This plate closes the right side of a 500 mm flail hood and backs its belt drive, amid wet grass and stones; 400 a year. Positions are rearward and up from the rotor axis, in mm. The input shaft is at (320, 150); both shafts have housings with 58 mm pilots, and the belts pull them together with 720 N. The rotor, with 32 mm shaft ends, enters from below.

The plate holds a 26 mm idler bush at (158, 36), a 16 mm brake stud at (37, −44) and 6 mm belt keepers at (214, 161) and (280, 103). The belt cover's mouth wraps radii of 76 at the rotor, 60 at the input shaft and 66 at (212, 86). The hood's roof is 129 up, its rear wall 132 back; a 40 mm cross member follows behind, centred 7 below the axis. M6 screws hold a flap at (−164, 102) and (−170, 70), and a skid at (±80, −106), with a 4 mm filler welded to it that shuts the rotor's way in; M5 screws hold a shaft guard at (346, 195) and (270, 163).

One plate serves as both hood side and back of the belt cover, so a single laser cut sets the two shaft bores 353 mm apart. I use 4 mm S235: it welds easily, and it gives an M6 screw four turns of thread at the flap.

The bores are 59 mm, loose round the 58 mm pilots. Thicker seats, welded on round them with an alignment bar, give the housings a square face and threads for their screws, so the cut needn't be a bearing fit. From the rotor's bore a 34 mm slot runs down to the lower edge, which lets the 32 mm shaft ends rise into place with the rotor complete.

Round the cover's mouth the plate runs on by 18 mm as a landing for its flange, with six M4 threads 11 mm outside the mouth. Bush, stud and keepers get holes 0.2 mm over size, so they drop in place for welding. In 4 mm of plate that play still lets them lean by 2.5 to 2.8°, which would move the tip of a 75 mm keeper by over 3 mm, into its belt, and tilt the idler; a jig must hold them square while they are welded. An ear behind the hood gives the cross member a face to weld to.

CAD program (FreeCAD, mm):

```python
"""Right side plate. Runs on to the rear as the back plate of the belt case."""

import math
import FreeCAD as App
import Part
from FreeCAD import Vector

TUBE = 40
CLEAR = {3: 3.4, 4: 4.5, 5: 5.5, 6: 6.6, 8: 9, 10: 11}  # clearance holes
CRANK = (170, 328)
ROTOR = (-150, 178)
IDLER_PIVOT = (8, 214)
FLAP_PIVOT = (-314, 280)
SIDE_T = 4
HOOD_TOP, HOOD_REAR, SIDE_FOOT = 307, -18, 62
HOOD_LINE = [(-340, 289), (-322, HOOD_TOP), (-78, HOOD_TOP), (HOOD_REAR, 247), (HOOD_REAR, 110)]
RAIL_START = HOOD_REAR + TUBE
SKID_Z = 72
SKID_BOLTS = (-80, 80)
FLAP_STOP_R, FLAP_STOP_ANGLE = 32, -100
SHOULDER_D = 32
HOUSING_PILOT = 58
SEAT_BORE = HOUSING_PILOT + 1
SEAT_SLOT = SHOULDER_D + 2
BELT_BACK = 0.5
DRIVE_PULLEY_D = 100
ROTOR_PULLEY_D = 90
KEEPER_D, KEEPER_GAP, KEEPER_AHEAD, SLACK_KEEPER_AHEAD = 6, 3, 90, 26  # a belt passes between each keeper and the pulley's rim
CASE_FLANGE = 18
CASE_CIRCLES = [(*CRANK, 60), (*ROTOR, 76), (62, 264, 66)]
CASE_SCREWS = ((0, 45), (1, 115), (1, 205), (1, -60), (2, -65), (0, -45))  # circle, angle
GUARD_SCREW_R = 52
GUARD_SCREWS = (60, 165)
IDLER_ARM = 84
IDLER_ANGLE = 42
IDLER_D = 64
STUD_D = 16
BUSH_D = 26
BRAKE_PIVOT_R = 58
BRAKE_PIVOT_ANGLE = -50


def sin(angle):
    return math.sin(math.radians(angle))


def cos(angle):
    return math.cos(math.radians(angle))


def polar(r, angle, centre=(0, 0)):
    return centre[0] + r * cos(angle), centre[1] + r * sin(angle)


def about(point, origin):
    return point[0] - origin[0], point[1] - origin[1]


def rounded(points, radius):
    """A polygon with round corners."""
    corners, ends = [Vector(*p) for p in points], []
    for k, p in enumerate(corners):
        a = (corners[k - 1] - p).normalize()
        b = (corners[(k + 1) % len(corners)] - p).normalize()
        half = a.getAngle(b) / 2
        reach = radius / math.tan(half)
        ends.append((p + a * reach, p + (a + b).normalize() * (radius / math.sin(half) - radius), p + b * reach))
    edges = []
    for k, e in enumerate(ends):
        edges.append(Part.LineSegment(ends[k - 1][-1], e[0]).toShape())
        edges.append(Part.Arc(*e).toShape())
    return Part.Face(Part.Wire(edges))


def string_outline(circles, grow=0):
    """The outline that a string makes round circles (x, y, r) taken anticlockwise."""
    circles = [(x, y, r + grow) for x, y, r in circles]
    pairs = list(zip(circles, circles[1:] + circles[:1]))
    normals = [math.degrees(math.atan2(b[1] - a[1], b[0] - a[0]) - math.acos((a[2] - b[2]) / math.dist(a[:2], b[:2]))) for a, b in pairs]
    edges = []
    for k, (a, b) in enumerate(pairs):
        sweep = (normals[k] - normals[k - 1]) % 360
        edges.append(Part.Arc(*(Vector(*polar(a[2], normals[k - 1] + sweep * f, a)) for f in (0, 0.5, 1))).toShape())
        edges.append(Part.LineSegment(Vector(*polar(a[2], normals[k], a)), Vector(*polar(b[2], normals[k], b))).toShape())
    return Part.Face(Part.Wire(edges))


def pierce(d, points):
    """Cutters for round holes through the plate."""
    return [Part.makeCylinder(d / 2, SIDE_T, Vector(*p)) for p in points]


IDLER = polar(IDLER_ARM, IDLER_ANGLE, IDLER_PIVOT)
BRAKE_PIVOT = polar(BRAKE_PIVOT_R, BRAKE_PIVOT_ANGLE, ROTOR)
TOP_RUN = math.degrees(math.atan2(*about(CRANK, ROTOR)[::-1]) + math.asin((DRIVE_PULLEY_D - ROTOR_PULLEY_D) / 2 / math.dist(CRANK, ROTOR)))
SLACK_RUN = math.degrees(math.atan2(*about(CRANK, IDLER)[::-1]) - math.asin(((DRIVE_PULLEY_D + IDLER_D) / 2 + BELT_BACK) / math.dist(CRANK, IDLER)))
KEEPER_R = DRIVE_PULLEY_D / 2 + BELT_BACK + KEEPER_GAP + KEEPER_D / 2
KEEPERS = [polar(-KEEPER_AHEAD, TOP_RUN, polar(KEEPER_R, TOP_RUN + 90, CRANK)), polar(-SLACK_KEEPER_AHEAD, SLACK_RUN, polar(KEEPER_R, SLACK_RUN - 90, CRANK))]
FLAP_STOP = polar(FLAP_STOP_R, FLAP_STOP_ANGLE, FLAP_PIVOT)
CASE_HOLES = [polar(CASE_CIRCLES[k][2] + CASE_FLANGE - 7, angle, CASE_CIRCLES[k]) for k, angle in CASE_SCREWS]


def side_outline():
    ear = [(RAIL_START + 4, 203), (RAIL_START + 4, 147), (HOOD_REAR, 103)]  # for the cross member
    return rounded([about(p, ROTOR) for p in [(-342, 225), (-342, 287), *HOOD_LINE[1:3], *ear, (HOOD_REAR, SIDE_FOOT), (-262, SIDE_FOOT)]], 5)


SIDE_THREADS = [about(FLAP_PIVOT, ROTOR), about(FLAP_STOP, ROTOR)]


def rotor_slot():
    """The bore for a bearing housing, with the slot through which the rotor goes in."""
    r, x = SEAT_BORE / 2, SEAT_SLOT / 2
    y = -math.sqrt(r**2 - x**2)
    bore = Part.Arc(Vector(-x, y), Vector(0, r), Vector(x, y)).toShape()
    slot = Part.makePolygon([Vector(x, y), Vector(x, -ROTOR[1]), Vector(-x, -ROTOR[1]), Vector(-x, y)])
    return Part.Face(Part.Wire([bore] + slot.Edges)).extrude(Vector(0, 0, SIDE_T))


def side_holes():
    holes = [rotor_slot()]
    holes += pierce(6, SIDE_THREADS)  # M6
    holes += pierce(CLEAR[6], [(y, SKID_Z - ROTOR[1]) for y in SKID_BOLTS])
    return holes


def case_outline(grow=0):
    return string_outline([(*about(c, ROTOR), c[2]) for c in CASE_CIRCLES], grow)


crank = about(CRANK, ROTOR)
side = side_outline().extrude(Vector(0, 0, SIDE_T))
case = case_outline(CASE_FLANGE).extrude(Vector(0, 0, SIDE_T))
plate = side.fuse(case).removeSplitter()

holes = side_holes()
holes += pierce(SEAT_BORE, [crank])
holes += pierce(4, [about(p, ROTOR) for p in CASE_HOLES])  # M4
holes += pierce(CLEAR[5], [polar(GUARD_SCREW_R, angle, crank) for angle in GUARD_SCREWS])
holes += pierce(BUSH_D + 0.2, [about(IDLER_PIVOT, ROTOR)])
holes += pierce(STUD_D + 0.2, [about(BRAKE_PIVOT, ROTOR)])
holes += pierce(KEEPER_D + 0.2, [about(p, ROTOR) for p in KEEPERS])

result = plate.cut(holes).removeSplitter()
Part.show(result)
```
